A 50 N pull on a 6.4 mm data cable has to pass from its soft jacket into a plug housing, without tools or extra fasteners. From the housing's rear face and the cable's axis, the housing offers a mouth 9.5 x 6 mm with side walls closing by half a degree, a floor 3 mm below the axis that rises from 3 mm inside to 1.6 mm below it at 8.5 mm, and two floor windows 2.5 to 7.8 mm inside, 2.4 to 4.75 mm off the axis; a wire divider ends 13.1 mm inside. Behind, a soft boot starts 5 mm out and has side pockets 7.45 to 9.55 mm out, 4.7 mm high, in a socket 9.3 mm wide. The outside continues the housing's 11.68 x 8 mm, and a latch foot 3.25 mm wide dips into the top. Annual need: 4,000,000, V-0 and see-through.

The housing's closing walls can do the clamping, so the collar carries two long jaws that spread over the jacket and are wedged shut as the housing slides on. Each jaw has four ribs, 0.4 mm high with steep faces against the pull: about 50 / 8 = 6 N a rib. Slits of 0.5 mm free the jaws from the outer frame.

Under each jaw a sloping tab springs into a floor window and butts on its rear edge. The pull runs along the tab as a strut and does not lift it out. Averaged over 0.5 x 1.48 mm, the stress is 34 MPa, which V-0 polycarbonate carries, but the raked end first bears along its top. The frame stops 0.25 mm short of the housing, so the collar can overrun while the tabs snap.

Two barbed hooks at the rear hold the boot, and a 3.8 mm notch clears the latch foot. It is injection moulded with a core through the bore.

The model, in FreeCAD:

```python
"""Collar.

x runs back along the cable's axis from the housing's front face, so the housing's rear face is at x = 23.5 (HOUSING_L); z points up, toward the latch.
"""

import FreeCAD as App
import Part
from FreeCAD import Vector
from math import radians, tan

DRAFT, PLAY, END_PLAY = 0.5, 0.05, 0.15
SLOPE = tan(radians(DRAFT))
WIDTH = 11.68
REAR_H = 8
TOP = REAR_H / 2
HOUSING_L = 23.5
EDGE_R = 0.5
MOUTH_W = 9.5
ROOF = 3
LEAD_IN = 0.25
JAW_FLOOR = -1.55
REAR_FLOOR = -ROOF
THROAT_X = (15, 20.5)
POCKET_X = (15.7, 21)
NOTCH_W = 3.8
CABLE_D = 6.4
FLAT = (7.15, 4.45)
SQUARE = (5.8, 5.9)
DIVIDER_X = (8.2, 10.4)
OVERRUN = 0.25  # it goes so far past its place while its tabs snap in
COLLAR_X, STRIP_T, BORE_D = (HOUSING_L + OVERRUN, 28.5), 1.1, 6.5
JAW_X, JAW_OUT, JAW_TOP, JAW_LEAD = (DIVIDER_X[1] + OVERRUN, 27), MOUTH_W / 2 - PLAY, ROOF - END_PLAY, (1.1, 0.45)
SLIT, SLIT_R = 0.5, 0.2  # frees the jaws from the strips, and the tabs from the jaws
RIB_X, RIB_PITCH, RIBS, RIB_L, RIB_H = 12.6, 2.3, 4, 1.2, 0.4
TAB_X, TAB_T, CATCH, HEEL = (15.3, POCKET_X[1]), 1.15, 0.5, 0.6  # a strut under each jaw ducks into the mouth and butts on the rear edge of the floor window, which POCKET_X places
RAKE = 0.2  # the strut's end is cut square to it, and so swings past that edge
TAB_ROOT, TAB_TIP = JAW_FLOOR + PLAY + TAB_T, REAR_FLOOR - CATCH + TAB_T
TAB = [(TAB_X[0], JAW_FLOOR + PLAY), (TAB_X[1] - RAKE, REAR_FLOOR - CATCH), (TAB_X[1], REAR_FLOOR + PLAY), (TAB_X[1] + HEEL, REAR_FLOOR + PLAY)]
TAB_SLIT = [(TAB_X[1] + HEEL, TAB_TIP), (TAB_X[1], TAB_TIP), (TAB_X[0], TAB_ROOT), (TAB_X[0], TAB_ROOT + SLIT),
            (TAB_X[1], TAB_TIP + CATCH + END_PLAY), (TAB_X[1] + HEEL + SLIT, TAB_TIP + CATCH + END_PLAY)]
HOOK_X, HOOK_H, HOOK_IN, HOOK_OUT, HOOK_BARB = (31, 33), 4.6, BORE_D / 2 + LEAD_IN, 4.6, 0.6

ORIGIN, X_AXIS, Y_AXIS, Z_AXIS = Vector(0, 0, 0), Vector(1, 0, 0), Vector(0, 1, 0), Vector(0, 0, 1)


def from_above(corners, height):
    """A polygon in x and y, extruded to a height about the axis."""
    points = [Vector(x, y, -height / 2) for x, y in corners]
    return Part.Face(Part.makePolygon(points + points[:1])).extrude(Vector(0, 0, height))


def from_side(corners, width):
    """A polygon in x and z, extruded to a width about the axis, with the slit's end rounded."""
    slit_end = App.BoundBox(TAB_X[0] - 0.1, -1, TAB_ROOT - 0.1, TAB_X[0] + 0.1, 1, TAB_ROOT + SLIT + 0.1)
    points = [Vector(x, -width / 2, z) for x, z in corners]
    solid = Part.Face(Part.makePolygon(points + points[:1])).extrude(Vector(0, width, 0))
    return solid.makeFillet(SLIT_R, [edge for edge in solid.Edges if slit_end.isInside(edge.CenterOfMass)])


def span(x, y, z):
    """A box between two x, two y and two z; one number stands for a size about the axis."""
    x, y, z = (v if isinstance(v, tuple) else (-v / 2, v / 2) for v in (x, y, z))
    return Part.makeBox(x[1] - x[0], y[1] - y[0], z[1] - z[0], Vector(x[0], y[0], z[0]))


def both_sides(shape):
    """A shape and its mirror image across the axis."""
    return shape.fuse(shape.mirror(ORIGIN, Y_AXIS))


def jaw_face(x):
    """Half the gap between the jaws: they close in where the floor drops."""
    along = min(max((x - THROAT_X[0]) / (THROAT_X[1] - THROAT_X[0]), 0), 1)
    return (FLAT[0] + along * (SQUARE[0] - FLAT[0])) / 2


def collar_core():
    """The cable's way between the collar's strips and hooks."""
    r, y, z = CABLE_D / 2, BORE_D / 2, TOP - STRIP_T
    front, rear = COLLAR_X[0], HOOK_X[1]
    flare = (rear - front) * SLOPE

    # the sides and the strips' faces flare toward the rear, with a slender cone along each corner
    wide = from_above([(front, -y), (rear, -y - flare), (rear, y + flare), (front, y)], 2 * z)
    high = from_above([(front, -z), (rear, -z - flare), (rear, z + flare), (front, z)], 2 * y).rotated(ORIGIN, X_AXIS, 90)
    tip = Vector(front, y, z)
    corner = Part.Face(Part.makePolygon([tip, Vector(rear, y, z), Vector(rear, y + flare, z), tip])).revolve(tip, X_AXIS, 90)
    corners = [corner, corner.mirror(ORIGIN, Y_AXIS)]
    corners += [c.mirror(ORIGIN, Z_AXIS) for c in corners]

    # the cable's groove in the strips
    groove = Part.makeCone(r, r + flare, rear - front, Vector(front, 0, 0), X_AXIS)
    return wide.fuse([high, *corners]).fuse(groove)


floor, neck, (lead, bevel) = JAW_FLOOR + PLAY, TOP - STRIP_T - SLIT, JAW_LEAD
back, end = JAW_OUT - (HOUSING_L - JAW_X[0]) * SLOPE, COLLAR_X[0] - SLIT

# the jaws from above: they spread over the cable, and the housing's walls wedge them shut on it
ribs = [corner for x in (RIB_X + k * RIB_PITCH for k in range(RIBS))
        for corner in ((x, jaw_face(x)), (x, jaw_face(x) - RIB_H), (x + RIB_L, jaw_face(x + RIB_L)))]
jaws = both_sides(from_above(
    [(JAW_X[0] + lead, back), (JAW_X[0], back - bevel), (JAW_X[0], FLAT[0] / 2), *ribs,
     (COLLAR_X[0], BORE_D / 2), (JAW_X[1], BORE_D / 2), (JAW_X[1], JAW_OUT), (HOUSING_L, JAW_OUT)],
    2 * TOP,
))

# the jaws and their tabs from the side
jaws = jaws.common(from_side(
    [(JAW_X[0], JAW_TOP - bevel), (JAW_X[0], floor + bevel), (JAW_X[0] + lead, floor), *TAB, *TAB_SLIT,
     (TAB_SLIT[-1][0], -JAW_TOP), (end, -JAW_TOP), (end, -neck), (JAW_X[1], -neck), (JAW_X[1], neck),
     (end, neck), (end, JAW_TOP), (JAW_X[0] + lead, JAW_TOP)],
    WIDTH,
))

# the tabs stand clear of the jacket
jaws = jaws.cut(from_side([*TAB, *TAB_SLIT[:3]], CABLE_D))

# hooks for the boot
hooks = both_sides(from_above(
    [(COLLAR_X[1], HOOK_OUT), (COLLAR_X[1], HOOK_IN), (HOOK_X[1], HOOK_IN), (HOOK_X[1], HOOK_OUT - PLAY),
     (HOOK_X[0], HOOK_OUT + HOOK_BARB), (HOOK_X[0], HOOK_OUT)],
    HOOK_H,
))

# the frame, and its two strips
frame = span((JAW_X[1], COLLAR_X[1]), 2 * JAW_OUT, REAR_H)
strips = span(COLLAR_X, WIDTH, REAR_H)
strips = strips.makeFillet(EDGE_R, [edge for edge in strips.Edges if edge.BoundBox.XLength > EDGE_R])
strips = strips.cut(span(COLLAR_X, WIDTH, 2 * (TOP - STRIP_T)))

collar = frame.fuse(strips).fuse(jaws).fuse(hooks).removeSplitter()
collar = collar.cut(span((COLLAR_X[0], JAW_X[1]), NOTCH_W, (0, TOP)))  # for the latch's foot
collar = collar.cut(collar_core())

# a lead-in that opens from the bore toward the rear
funnel = Part.makeCone(
    BORE_D / 2, BORE_D / 2 + LEAD_IN, 2 * LEAD_IN,
    Vector(COLLAR_X[1] - 2 * LEAD_IN, 0, 0), X_AXIS,
)
result = collar.cut(funnel).removeSplitter()
Part.show(result)
```
